A battery slides into the belly of a small racing quadcopter and must not rattle against its rails. Design what presses it down.

- The battery is 18 mm wide and its top lies 3 mm below a flat metal plate. It slides in from behind, so the part stays on the plate.
- x is aft from the craft's centre. The plate has a large opening that ends at x 4.5 and a 6 mm hole centred at x 11.5, and a screw head begins at x 16.2.
- Wanted: 2 to 4 N downward, low enough to slide the battery by hand.
- Pouch cells must not be dented.
- 150 a year.

About 3 N over a soft pouch calls for a wide, weak spring, and open-cell foam is one. The sheet I choose gives 20 kPa when squeezed by a quarter. At 4 mm thick in a 3 mm gap it is squeezed by exactly that.

The force then needs 150 mm². A shape 16 mm across the craft and 11 mm along it, with full round ends, has 55 + 95 = 150 mm². The plate's 6 mm hole leaves 28 mm² of it without backing, so I expect 2.5 to 3 N. It fits between the plate's opening and the screw head, and lies within the battery's 18 mm width.

The foam is self-adhesive, so it is cut from sheet and stuck on with no other fastening.

The part in CadQuery (millimetres):

```python
"""Battery pad, drawn about its own centre with its 16 mm along x. On the plate it is turned a quarter, so that they lie across the craft, and centred at the craft's x 10."""

import cadquery as cq

FOAM = (16, 11, 4)

result = cq.Workplane("XY").slot2D(FOAM[0], FOAM[1]).extrude(FOAM[2])
```
